- Carries the rotor of a drone's electric motor in two bearings. The propeller is screwed to the motor's bell, so drive torque does not pass through the shaft.
- Datum: underside of the lower bearing, z up.
- Bearings: 5 mm bore, at z 0 to 4 and 18 to 22. Inner-ring shoulders are 7.6 mm across.
- A wave washer, 5.1 x 6.7 mm, sits on the upper bearing in a gap of 1.1 mm and pushes the shaft up with about 14 N.
- Bell: 5 mm bore, z 25.5 to 33, fixed to the shaft.
- Propeller hub: 4 mm pilot bore, z 33 to 43.
- A 0.3 mm shim lies under the lower bearing, with 12 mm of room beneath.
- Thrust 27 N upward, 6,000 rpm, damp air.
- For a bearing change, the shaft must come out of both bearings by hand.
- 1,200 a year.

To come out by hand, the shaft must slide in its bearings: its journal is 4.99 mm. Something removable must then take the thrust. An E-clip under the shim does that, in a groove 3.2 mm across. Thrust and preload make 41 N on 8 mm², about 5 MPa.

The bell stays on for good, so its seat is 5.03 mm, a press fit. Below it a collar 7.4 mm across, from z 23.1 to 25.5, stops the bell as it is pressed on and gives the wave washer its 1.1 mm gap. The collar is smaller than the inner ring's shoulder, so it cannot rub on the shield.

Above the bell the shaft steps down to 3.97 mm and centres the hub up to z 43. Its lower end is 2.5 mm below the bearing, which leaves metal under the clip.

All of it is round, so it is turned, and the seats are then ground. 303 cuts cleanly and resists damp; the stresses ask for nothing harder.

The model, in build123d:

```python
"""Motor shaft. The underside of the lower bearing, the brief's z = 0, is at z = 11 here."""

from build123d import *

EDGE = 0.5
BASE_PILOT_Z = 11
BEARING_BORE = 5
TOWER_TOP = 33
BELL_UNDER = 36.5
BOSS_TOP = 44
SHAFT_END, SHAFT_COLLAR_D, SHAFT_PRESS = 8.5, 7.4, 0.03
WAVE_GAP = 1.1
SHIM_T, CLIP_D, CLIP_T, CLIP_GROOVE_W = 0.3, 3.2, 0.6, 0.7
SLIP = 0.03
JOURNAL_D = BEARING_BORE - 0.01
HUB_PILOT_D = 4
HUB_T = 2
WASHER_T = 0.8
EYE_T = 4.4
HUB_GAP = EYE_T + 2 * WASHER_T
HUB_TOP = BOSS_TOP + 2 * HUB_T + HUB_GAP


def half_section(points, axis=Axis.Z):
    """Half section of a round piece from (diameter, place along the axis) pairs."""
    flat = [(d / 2, 0, h) if axis == Axis.Z else (h, 0, d / 2) for d, h in points]
    return Face(Wire.make_polygon(flat))


SEAT_LEAD = 0.3
CLIP_Z = BASE_PILOT_Z - SHIM_T  # the face against which the clip bears
GROOVE_Z = CLIP_Z - CLIP_T  # the groove's lower flank, on which preload and thrust seat the clip
COLLAR_Z = TOWER_TOP + WAVE_GAP
SHAFT_LOWER = [(BEARING_BORE - 2 * SEAT_LEAD, SHAFT_END), (JOURNAL_D, SHAFT_END + SEAT_LEAD), (JOURNAL_D, COLLAR_Z), (SHAFT_COLLAR_D, COLLAR_Z), (SHAFT_COLLAR_D, BELL_UNDER)]
SHAFT_UPPER = [(BEARING_BORE + SHAFT_PRESS, BELL_UNDER), (BEARING_BORE + SHAFT_PRESS, BOSS_TOP - 1), (HUB_PILOT_D - SLIP, BOSS_TOP - EDGE),
               (HUB_PILOT_D - SLIP, HUB_TOP - EDGE), (HUB_PILOT_D - SLIP - 2 * EDGE, HUB_TOP)]

with BuildPart() as shaft:
    revolve(half_section([(0, SHAFT_END), *SHAFT_LOWER, *SHAFT_UPPER, (0, HUB_TOP)]), Axis.Z)
    with BuildSketch(Plane.XY.offset(GROOVE_Z)):  # groove for an E-clip DIN 6799
        Circle(JOURNAL_D)
        Circle(CLIP_D / 2, mode=Mode.SUBTRACT)
    extrude(amount=CLIP_GROOVE_W, mode=Mode.SUBTRACT)

result = shaft.part
```
